- Three motor leads pass through a sharp-edged aluminium window. This part protects them and resists a pull from outside.
- Datum: motor axis and mounting face (Z 0); X points outward through the middle of the window.
- Window: 18 mm wide, radius 40.5 to 50, corners of 1.5 mm inside and 2.5 mm outside, in a floor from Z 4 to Z 6.5. On top, the floor is flat for at least 1 mm beyond the sides and outer end. Below, ribs close in to 0.1 mm at the inner corners. A wall stands at the inner end.
- Leads: 3 mm sleeves, parallel to Z, at X/Y 45.0/-6.8, 46.3/0 and 46.6/6.8.
- Wires turn into the leads above Z 7.9. A guard leaves 20 mm free across the window.
- The rest of the window should stay open to air.
- Rain, vibration, -20 to 130 °C.
- 1,200 a year.

Silicone stays soft from -20 to 130 °C, and it lets a flange strip out of a simple two-plate mould.

The body lines the window with a 0.8 mm wall. On the inside, a flange 1 mm thick overlaps the floor by 0.7 mm, less at the inner corners, so an outward pull draws it against the metal. Outside, there are lips only at the two sides, which stop it as it is pushed in. Neither flange extends over the inner end, where the wall stands in the way. The top ends at Z 7.5, below the turning wires.

Each lead has its own eye with a 2.7 mm bore, which squeezes the 3 mm sleeve by a tenth. The outer eyes grow from the side walls; the middle one stands on a 2.2 mm bridge. A countersink leads each sleeve in. The squeeze alone would let a pulled lead slip, and a flange that was pushed in through the window can be pulled out again, so silicone adhesive bonds the sleeves in their eyes and the body in the window. The two openings left between the eyes let air through.

The model, in FreeCAD:

```python
"""Lead grommet."""

import FreeCAD as App
import Part
from FreeCAD import Vector
from math import cos, radians, sin, sqrt, tan

MOTOR_D = 108.6
MOTOR_R = MOTOR_D / 2
EDGE = 0.3  # edge breaks and lead-ins
RING_D = 81
RIM_BORE = 103.4
RIBS, RIB_W, RIB_FILLET = 12, 2.8, 1.5
LEAD_W = 18
LEAD_R = 50
LEAD_FILLET = 2.5
LEAD_FLOOR_Z = 4
RIB_TOP = 6.5
LANE_R = {"U": 45.5, "V": 46.3, "W": 47.1}
LEAD_D = 3
LEAD_SIDE = {"U": -6.8, "V": 0, "W": 6.8}  # each lead's place in the lead window, beside the coils
LEAD_AT = {phase: (sqrt(LANE_R[phase] ** 2 - side ** 2), side) for phase, side in LEAD_SIDE.items()}
GROMMET_WALL, GROMMET_LIP, GROMMET_FLANGE = 0.8, 0.7, 1  # lines the lead window
EYE_D, EYE_BORE, BRIDGE_W = 5, 2.7, 2.2  # each eye squeezes its lead by a tenth; the middle one stands on a bridge
GROMMET_Z = LEAD_FLOOR_Z - GROMMET_FLANGE
Z = Vector(0, 0, 1)


def sector(inner, outer, angle, side, inner_fillet, outer_fillet):
    """A rounded field between two arcs, centred on +X.

    Its side walls run at +-angle, moved outward by side from the centre.
    """
    along = Vector(cos(radians(angle)), sin(radians(angle)), 0)
    normal = Vector(-along.y, along.x, 0)

    def corner(r, fillet, outward):
        """Ends and middle of a corner's arc, from the round edge to the wall."""
        reach = r - outward * fillet
        off = side - fillet
        centre = normal * off + along * sqrt(reach ** 2 - off ** 2)
        radial = centre * (outward / reach)
        middle = radial + normal
        middle.normalize()
        return [centre + d * fillet for d in (radial, middle, normal)]

    def low(p):
        return Vector(p.x, -p.y, 0)

    o1, o2, o3 = corner(outer, outer_fillet, 1)
    i1, i2, i3 = corner(inner, inner_fillet, -1)
    curves = [
        Part.Arc(low(o1), Vector(outer, 0, 0), o1),
        Part.Arc(o1, o2, o3),
        Part.LineSegment(o3, i3),
        Part.Arc(i3, i2, i1),
        Part.Arc(i1, Vector(inner, 0, 0), low(i1)),
        Part.Arc(low(i1), low(i2), low(i3)),
        Part.LineSegment(low(i3), low(o3)),
        Part.Arc(low(o3), low(o2), low(o1)),
    ]
    return Part.Face(Part.Wire([c.toShape() for c in curves]))


def rim_window():
    return sector(RING_D / 2, RIM_BORE / 2, 180 / RIBS, -RIB_W / 2, RIB_FILLET, RIB_FILLET)


def lead_window(grow=0):
    """The lead window, with its outline moved outward by grow."""
    return sector(RING_D / 2 - grow, LEAD_R + grow, 0, LEAD_W / 2 + grow, RIB_FILLET + grow, LEAD_FILLET + grow)


def strip(width):
    return Part.makePlane(MOTOR_R, width, Vector(0, -width / 2, 0))


def prism(face, z, height):
    return face.translated(Vector(0, 0, z)).extrude(Vector(0, 0, height))


window, top = lead_window(), RIB_TOP + GROMMET_FLANGE
lip = lead_window(GROMMET_LIP).common(rim_window())
end_lips = lip.cut(strip(2 * LEAD_SIDE["W"]))

grommet = prism(window, GROMMET_Z, top - GROMMET_Z)
# The inner flange takes a pull; outside, there is a lip at each side
grommet = grommet.fuse(prism(lip, RIB_TOP, GROMMET_FLANGE)).removeSplitter()
grommet = grommet.fuse(prism(end_lips, GROMMET_Z, GROMMET_FLANGE)).removeSplitter()

# Two openings leave an eye in each side wall, and one on the bridge between them
# They are drawn smaller by the rounding, then grown back to round their corners
rounding = GROMMET_WALL / 2
openings = lead_window(-GROMMET_WALL - rounding).cut(strip(BRIDGE_W + 2 * rounding))
for x, y in LEAD_AT.values():
    centre = Vector(x, y, 0)
    eye = Part.Face(Part.Wire(Part.makeCircle(EYE_D / 2 + rounding, centre, Z)))
    # Each circle starts outside the openings, so that its arcs stay whole
    eye.rotate(centre, Z, 90 * y / LEAD_SIDE["W"])
    openings = openings.cut(eye)
for face in openings.Faces:
    grommet = grommet.cut(prism(face.makeOffset2D(rounding), GROMMET_Z, top - GROMMET_Z))

sink_r = LEAD_D / 2 + EDGE
sink = (sink_r - EYE_BORE / 2) / tan(radians(60 / 2))
for x, y in LEAD_AT.values():
    grommet = grommet.cut(Part.makeCylinder(EYE_BORE / 2, top - GROMMET_Z, Vector(x, y, GROMMET_Z)))
    grommet = grommet.cut(Part.makeCone(EYE_BORE / 2, sink_r, sink, Vector(x, y, top - sink)))

result = grommet.removeSplitter()
Part.show(result)
```
